Exhaust air leaves a dry vacuum pump by lifting a spring-loaded disc. This part guides the disc, limits its lift and connects it to the spring. Datum: the rim on which the disc rests when shut; distances run back into the valve.
- Disc: 1.52 mm thick with a 4.2 mm hole, clamped by an M4 nut 3.2 mm high.
- Guide: a 6 mm hole in an aluminium web, from 8.5 to 16.5 mm.
- Lift: 4 mm, then a firm stop.
- Spring: 10 mm outside, 8.8 mm inside. It pushes against the web's back and must be 18 mm long when shut, where it gives about 1.6 N.
- Throat behind the web: 25.5 mm across, ending at 38.5 mm. Leave at least 230 mm² of it open.
- Works all day without grease, in air with carbon dust at an estimated 145 °C at most. Moisture may settle as the pump cools.
- One per pump, 3,000 pumps a year.

All features but one slot are round and share one axis, so the stem is turned in one piece, 42 mm long, and the slot is milled afterwards. Stainless 303 cuts freely and does not rust when moisture settles on it.

From front to back:

- **M4 end:** the disc sits against a shoulder level with the rim. The thread relief is 1.1 mm wide and lies inside the disc's 1.52 mm, so the nut can clamp the disc fully while a screwdriver holds the stem by its head.
- **Guide section:** 5.92 mm in the 6 mm hole. The 0.08 mm of play lets it slide dry.
- **Stop:** at 20.5 mm the stem steps up to 8 mm. That is 4 mm behind the web, which sets the lift.
- **Spring section:** the same 8 mm keeps the spring central, with 0.4 mm on each side.
- **Head:** 11.5 mm across and 2 mm thick, wide enough for the 10 mm spring. It starts at 34.5 mm, which gives the spring its 18 mm, and it leaves about 400 mm² of the throat open. A screwdriver slot runs right across its back, 1.3 mm wide and 1 mm deep, and is reached through the throat before the valve is fitted. Without it the stem would be round from end to end and turn with the nut.

The model, in build123d:

```python
"""Blow-off stem. z runs forward, and the rim on which the disc rests is at z = 22.5."""

from build123d import *

DISC_Z = 22.5
DISC_LIFT = 4
WEB = (6, 14)
GUIDE_D = 6
STEM_HEAD_Z = -12
STEM_RELIEF = 1.1
SLOT_W = 1.3
SLOT_DEPTH = 1
UP = (Align.CENTER, Align.CENTER, Align.MIN)


def turned(*profile):
    """A solid of revolution through corners (diameter, z)."""
    with BuildPart() as piece:
        with BuildSketch(Plane.XZ):
            Polygon(*[(d / 2, z) for d, z in profile], align=None)
        revolve(axis=Axis.Z)
    return piece.part


STEM_PROFILE = [(3, DISC_Z + 5.5), (4, DISC_Z + 5), (4, DISC_Z), (GUIDE_D - 0.08, DISC_Z), (GUIDE_D - 0.08, WEB[0] - DISC_LIFT),
                (8, WEB[0] - DISC_LIFT), (8, STEM_HEAD_Z), (11.5, STEM_HEAD_Z), (11.5, STEM_HEAD_Z - 2)]


def make_ring(bore, d, thickness):
    with BuildPart() as ring:
        Cylinder(d / 2, thickness, align=UP)
        Hole(bore / 2)
    return ring.part


with BuildPart() as stem:
    add(turned((0, STEM_PROFILE[0][1]), *STEM_PROFILE, (0, STEM_PROFILE[-1][1])))
    with Locations((0, 0, DISC_Z)):
        add(make_ring(3, 5, STEM_RELIEF), mode=Mode.SUBTRACT)  # thread relief
    with Locations((0, 0, STEM_PROFILE[-1][1])):
        Box(STEM_PROFILE[-1][0] + 1, SLOT_W, SLOT_DEPTH, align=UP, mode=Mode.SUBTRACT)  # screwdriver slot, which holds the stem against the nut

result = stem.part
```
